Across the top front of a cabinet runs a bare frame rail, just above the doors. We want a band that covers it and gives the front a clean upper edge when seen from the floor.

Datum is the frame's top edge, in the plane of its front face. The cabinet is 1,100 mm wide and the band may not be wider, as others stand beside it. Each end is closed by a separate flat cap, 2 mm thick. The doors' tops are 78 mm below the datum and must swing freely under the band. The rail has three 5.5 mm holes, 57 mm below the datum, at the middle and 450 mm to each side. Screws come through them from inside, and none may show in front. The band carries only itself. Indoors; 400 a year.

A long, light profile in this number is best folded from sheet: no tool, and stiff once bent. I use 2 mm DC01, laser-cut, bent four times and powder coated after the caps are welded in. It is 1,096 mm long, so the two caps bring it to exactly 1,100.

The band is 83 mm high, from 70 mm below the datum to 13 mm above it. That leaves 8 mm over the doors and hides the frame's top edge. The front stands out 28 mm at the bottom and 42 mm higher up, so it leans about 12 degrees and faces someone on the floor. The last 17 mm are upright.

A flange turned up at the back, 22 mm high, lies on the rail. It has three 6.4 mm holes for self-clinching M5 nuts, so the screws go in from inside. Above this flange the back is open, and the nuts can be pressed in there.

CAD program (build123d, mm):

```python
"""Header. Its lower edge is on z = 0, 70 below the datum; the frame's front face is y = 0, and the band stands out toward -y.
HEADER_Z and HEADER_SCREW_Z are heights above the floor, where the datum is at 2420."""

from build123d import *

WIDTH = 1100
SHEET = 2
HEADER_Z, HEADER_CREASE, HEADER_OUT = (2350, 2433), 17, (28, 42)
HEADER_SCREWS, HEADER_SCREW_Z = (-450, 0, 450), 2363
CLINCH_HOLE = {3: 4.2, 5: 6.4}
ADD, CUT = Mode.ADD, Mode.SUBTRACT
ORIGIN = [(0, 0)]
SKETCH_PLANES = {"x": (Plane.YZ, Vector(1, 0, 0)), "y": (Plane.XZ, Vector(0, 1, 0)), "z": (Plane.XY, Vector(0, 0, 1))}


def both(size):
    return (-size / 2, size / 2)


def extent(span):
    return span[1] - span[0]


def outline(*corners):
    """A sketch through (u, v) corners; a third number rounds that corner."""
    with BuildSketch() as sketch:
        Polygon(*[corner[:2] for corner in corners], align=None)
        for radius in sorted({corner[2] for corner in corners if corner[2:] and corner[2]}):
            spots = [Vector(corner[:2]) for corner in corners if corner[2:] == (radius,)]
            fillet([v for v in sketch.vertices() if any((Vector(v) - spot).length < 1e-4 for spot in spots)], radius)
    return sketch.sketch


def strip(path, t, radius=None):
    """The edge view of sheet or bar bent along a centre line; the inside radius is one thickness, or as given for all bends or each."""
    radii = [0, *radius, 0] if isinstance(radius, list) else [radius or t] * len(path)
    points = [Vector(p) for p in path]
    ways = [(b - a).normalized() for a, b in zip(points, points[1:])]
    sides = {1: [], -1: []}
    for point, inside, before, after in zip(points, radii, ways[:1] + ways, ways + ways[-1:]):
        mitre = Vector(-before.Y - after.Y, before.X + after.X) / (1 + before.dot(after))
        turn = before.cross(after).Z
        for side, corners in sides.items():
            corner = point + mitre * side * t / 2
            corners.append((corner.X, corner.Y, 0 if abs(turn) < 1e-6 else inside if turn * side > 0 else inside + t))
    return outline(*sides[-1], *reversed(sides[1]))


def prism(sketch, axis, span, mode=ADD):
    """Extrudes a sketch along an axis; its (u, v) are (y, z), (x, z) or (x, y)."""
    plane, way = SKETCH_PLANES[axis]
    extrude((Pos(way * min(span)) * plane.location * sketch).faces(), abs(extent(span)), dir=way, mode=mode)


def rounds(d, axis, span, spots=ORIGIN, mode=ADD):
    middle = sum(span) / 2
    with Locations(*[{"x": (middle, u, v), "y": (u, middle, v), "z": (u, v, middle)}[axis] for u, v in spots]):
        Cylinder(d / 2, abs(extent(span)), rotation={"x": (0, 90, 0), "y": (90, 0, 0), "z": (0, 0, 0)}[axis], mode=mode)


def holes(d, axis, span, spots=ORIGIN):
    rounds(d, axis, span, spots, CUT)


def header_line(inset):
    """The header's section, so far inside its outer face."""
    high = extent(HEADER_Z)
    return [(-inset, inset), (inset - HEADER_OUT[0], inset), (inset - HEADER_OUT[1], high - HEADER_CREASE), (inset - HEADER_OUT[1], high - inset), (0, high - inset)]


with BuildPart() as part:
    prism(strip([(-1, 22), *header_line(1)], SHEET), "x", both(WIDTH - 2 * SHEET))
    holes(CLINCH_HOLE[5], "y", (-SHEET, 0), [(x, HEADER_SCREW_Z - HEADER_Z[0]) for x in HEADER_SCREWS])

result = part.part
```
